We need the hard inner part of a hand grip for a wrench, 50,000 a year. A soft skin, 1.2 to 2.5 mm thick, will be moulded over it. The finished barrel is oval: 26 × 24 mm at the butt, 30 × 25 in the middle, 21 × 21 at the mouth.

It goes on a steel tube from behind. Measured from the butt, the tube starts at 17 mm. It has a 15.3 mm barb ending at 21, a 14.3 mm neck to 26, a diamond-knurled 15.3 mm length to 92, then a cone up to 17 mm diameter at 94. A sliding collar comes back to 125.8 mm, and fingers need room behind it.

The hand pulls sideways with 300 N at 48 mm and may twist with 5 N m. The grip must not come off, and must hang on a 5 mm peg. Expect oil, damp and drops.

Polypropylene resists oil, is cheap, and bonds to a soft TPE skin. At this volume an injection mould with side cores pays.

The core reaches to 96 mm, so its mouth closes over the tube's 17 mm diameter. Six ribs, 2 mm wide, reach in to 15.22 mm and press on the 15.3 mm knurl, which bites into them against twist. Even if a single rib took the whole 300 N over the 66 mm of knurl, the pressure would average 2.3 MPa.

Two hooks, 6 mm wide, snap into the neck and catch the barb by 0.5 mm. Windows from the butt shape the hooks' rear faces, so the mould needs no undercut there.

The hanging hole crosses the butt at 10.3 mm and is 6 mm wide at its narrowest, with flared mouths. A cup in the butt keeps the wall behind it from getting thick. Both ends and an oval on each side rise through the skin, so hard plastic takes the knocks at the ends.

The part in FreeCAD (millimetres):

```python
"""Grip core. Stations run along x from the brief's datum at the butt; the cup's step leaves the finished rim 0.85 mm nearer the mouth."""

from math import cos, degrees, radians, sin, tan

import FreeCAD as App
import Part
from FreeCAD import Vector

AXIS_Z = 12.5
TUBE_D = 17
TUBE_REAR = 17
TAIL_D, TAIL_END = 15.3, 92  # diamond knurled, and gripped by the ribs of the core
BARB_X, HOOK_D, HOOK_END, HOOK_W = 21, 14.3, 26, 6  # two hooks in the core snap in behind the tube's barb
GRIP_ROWS = [(0, 13.1, 12, 1.6), (12, 14, 12.3, 1.9), (24, 14.6, 12.4, 2.2), (36, 14.9, 12.5, 2.5), (48, 15, 12.5, 2.5), (60, 14.6, 12.4, 2.2),
             (72, 13.6, 12, 1.8), (84, 12.1, 11.3, 1.5), (96, 10.7, 10.5, 1.2)]
GRIP_L, BUTT_R, BUTT_X, GRIP_EDGE_R, ISLAND_DRAFT = 96, 28, 27, 1.4, 2
BUTT_ISLAND = [(-5, -19), (2.5, -19), (28.4, 0, 10.5), (2.5, 19), (-5, 19)]
NECK_ISLAND = [(101, 15), (94, 15), (63, 0, 8), (94, -15), (101, -15)]
OVAL_X, OVAL = 48, (22, 8.1)
HANG_X, HANG_D, HANG_MOUTH_D, HANG_FLARE, HANG_POINT = 10.3, 6.2, 9.4, 3, 52
MOUTH_D, BORE_DRAFT, RIBS, RIB_W = TUBE_D - 0.05, 0.5, 6, 2
CORING_X, CORING_Y, BUTT_CUP_D, BUTT_CUP_L = 6, 5, 18, 3.5

ORIGIN, X_AXIS, Z_AXIS = Vector(0, 0, 0), Vector(1, 0, 0), Vector(0, 0, 1)


def outline(corners, z, inset):
    """Edges through corners (x, y), or (x, y, radius) where it is rounded, all moved inwards by inset."""
    points = [Vector(c[0], c[1], z) for c in corners]
    stops = []
    for i, corner in enumerate(corners):
        behind = (points[i - 1] - points[i]).normalize()
        ahead = (points[(i + 1) % len(points)] - points[i]).normalize()
        angle = behind.getAngle(ahead)
        inwards = (behind + ahead) * (1 / sin(angle))
        tip = points[i] + inwards * inset
        if len(corner) > 2:
            radius = corner[2] - inset
            reach = radius / tan(angle / 2)
            centre = tip + inwards * radius
            middle = centre + (tip - centre).normalize() * radius
            stops.append([tip + behind * reach, middle, tip + ahead * reach])
        else:
            stops.append([tip])
    edges = []
    for stop, following in zip(stops, stops[1:] + stops[:1]):
        if len(stop) == 3:
            edges.append(Part.Arc(*stop).toShape())
        edges.append(Part.makeLine(stop[-1], following[0]))
    return edges


def drafted(corners, height):
    """A block on an outline, narrowing upwards by the draft of the islands."""
    lower = outline(corners, 0, 0)
    upper = outline(corners, height, height * tan(radians(ISLAND_DRAFT)))
    faces = [Part.Face(Part.Wire(lower)), Part.Face(Part.Wire(upper))]
    for low, high in zip(lower, upper):
        a, b = [v.Point for v in low.Vertexes]
        c, d = [v.Point for v in high.Vertexes]
        if isinstance(low.Curve, Part.Circle):
            sweep = degrees(low.LastParameter - low.FirstParameter)
            faces.append(Part.makeLine(a, c).revolve(low.Curve.Center, low.Curve.Axis, sweep))
        else:
            faces.append(Part.Face(Part.makePolygon([a, b, d, c, a])))
    return Part.Solid(Part.Shell(faces))


def turned(profile):
    """A body of revolution from corners (station, radius)."""
    points = [Vector(x, r, 0) for x, r in profile + profile[:1]]
    return Part.Face(Part.makePolygon(points)).revolve(ORIGIN, X_AXIS, 360)


def ellipse(centre, major, minor):
    return Part.Wire(Part.Ellipse(centre + major, centre + minor, centre).toShape())


def grip_body(under_skin=False):
    """The grip's barrel, or what lies below its skin."""
    rows = []
    for x, width, height, skin in GRIP_ROWS:
        less = skin if under_skin else 0
        rows.append(ellipse(Vector(x, 0, 0), Vector(0, width - less, 0), Vector(0, 0, height - less)))
    return Part.makeLoft(rows, True, False, False, 8)


def islands():
    """Where the core comes up through the skin."""
    height = AXIS_Z + 2
    less = height * tan(radians(ISLAND_DRAFT))
    oval = Part.makeLoft(
        [
            ellipse(Vector(OVAL_X, 0, 0), Vector(OVAL[0], 0, 0), Vector(0, OVAL[1], 0)),
            ellipse(Vector(OVAL_X, 0, height), Vector(OVAL[0] - less, 0, 0), Vector(0, OVAL[1] - less, 0)),
        ],
        True,
        True,
    )
    fields = oval.multiFuse([drafted(corners, height) for corners in (BUTT_ISLAND, NECK_ISLAND)])
    return fields.fuse(fields.mirror(ORIGIN, Z_AXIS)).removeSplitter()


def hanging_hole():
    hole = Part.makeCone(HANG_D / 2 - 0.1, HANG_D / 2 + 0.15, AXIS_Z + 1)
    eyes = []
    for z, d in ((AXIS_Z - HANG_FLARE, HANG_D), (AXIS_Z, HANG_MOUTH_D)):
        r, a = d / 2, radians(HANG_POINT)
        start = Vector(r * cos(a), r * sin(a), z)
        end = Vector(r * cos(a), -r * sin(a), z)
        point = Vector(r / cos(a), 0, z)
        eyes.append(
            Part.Wire([
                Part.Arc(start, Vector(-r, 0, z), end).toShape(),
                Part.makeLine(end, point),
                Part.makeLine(point, start),
            ])
        )
    hole = hole.fuse(Part.makeLoft(eyes, True, True))
    hole = hole.fuse(hole.mirror(ORIGIN, Z_AXIS)).removeSplitter()
    return hole.translated(Vector(HANG_X, 0, 0))


def core_outside():
    """The grip core before its bore is made."""
    top, middle = radians(140), radians(160)
    rear = Vector(BUTT_X - BUTT_R, 0, 0)
    shoulder = Vector(BUTT_X + BUTT_R * cos(top), BUTT_R * sin(top), 0)
    crown = Vector(BUTT_X + BUTT_R * cos(middle), BUTT_R * sin(middle), 0)
    front = Vector(GRIP_L, 0, 0)
    corner = Vector(GRIP_L, BUTT_R * sin(top), 0)
    profile = Part.Wire([
        Part.makeLine(rear, front),
        Part.makeLine(front, corner),
        Part.makeLine(corner, shoulder),
        Part.Arc(shoulder, crown, rear).toShape(),
    ])
    butt = Part.Face(profile).revolve(ORIGIN, X_AXIS, 360)
    inner = grip_body(under_skin=True).common(Part.makeCylinder(20, GRIP_L - 8, Vector(5, 0, 0), X_AXIS))
    body = grip_body().common(butt)
    rims = [e for e in body.Edges if e.BoundBox.ZLength > TUBE_D]
    body = body.makeFillet(GRIP_EDGE_R, rims)
    return body.common(islands()).fuse(inner).removeSplitter().cut(hanging_hole())


def grip_bore():
    """The side core: a drafted bore with ribs and hooks that grip the tube, and two prongs that hollow the butt."""
    slope = tan(radians(BORE_DRAFT))
    room = turned([(CORING_X, 0), (CORING_X, MOUTH_D / 2 - slope * (GRIP_L - CORING_X)), (GRIP_L, MOUTH_D / 2), (GRIP_L, 0)])
    web = Part.Face(
        Part.makePolygon([
            Vector(0, -CORING_Y - 0.2, -10),
            Vector(TUBE_REAR, -CORING_Y, -10),
            Vector(TUBE_REAR, CORING_Y, -10),
            Vector(0, CORING_Y + 0.2, -10),
            Vector(0, -CORING_Y - 0.2, -10),
        ])
    ).extrude(Vector(0, 0, 20))
    rib = Part.makeBox(TAIL_END, MOUTH_D / 2, RIB_W, Vector(0, MOUTH_D / 4, -RIB_W / 2))
    ribs = rib.multiFuse([rib.rotated(ORIGIN, X_AXIS, i * 360 / RIBS) for i in range(1, RIBS)])
    ribs = ribs.cut(Part.makeCylinder(TAIL_D / 2 - 0.04, TAIL_END, ORIGIN, X_AXIS))
    hooks = turned(
        [(BARB_X, TUBE_D / 2), (BARB_X, HOOK_D / 2), (HOOK_END - 2.5, HOOK_D / 2 + 0.05), (HOOK_END + 1, TUBE_D / 2)]
    ).common(Part.makeBox(GRIP_L, 2 * TUBE_D, HOOK_W, Vector(0, -TUBE_D, -HOOK_W / 2)))
    return room.cut(web).cut(ribs).cut(hooks).removeSplitter()


def butt_core():
    """A cup keeps the wall behind the hanging hole even; two windows shape the backs of the hooks, and vent the tube."""
    cup = turned(
        [(0, 0), (0, BUTT_CUP_D / 2 + 1), (0.9, BUTT_CUP_D / 2 + 1), (0.9, BUTT_CUP_D / 2), (BUTT_CUP_L, BUTT_CUP_D / 2 - 0.2), (BUTT_CUP_L, 0)]
    )
    cup = cup.makeFillet(1, [e for e in cup.Edges if e.BoundBox.XMin > BUTT_CUP_L - 0.1])
    length = BARB_X - 1
    flare = 2 * length * tan(radians(BORE_DRAFT))
    y, z = 1.5 / 2, (HOOK_W + 0.1) / 2
    wide_y, wide_z = y + flare / 2, z + flare / 2
    window = Part.makeWedge(
        -wide_y, 1, -wide_z, -z, -y,
        wide_y, 1 + length, wide_z, z, y,
    ).rotated(ORIGIN, Z_AXIS, -90)
    windows = [window.translated(Vector(0, side * HOOK_D / 2, 0)) for side in (-1, 1)]
    return cup.multiFuse(windows).removeSplitter()


result = core_outside().cut(grip_bore()).cut(butt_core()).removeSplitter()
Part.show(result)
```
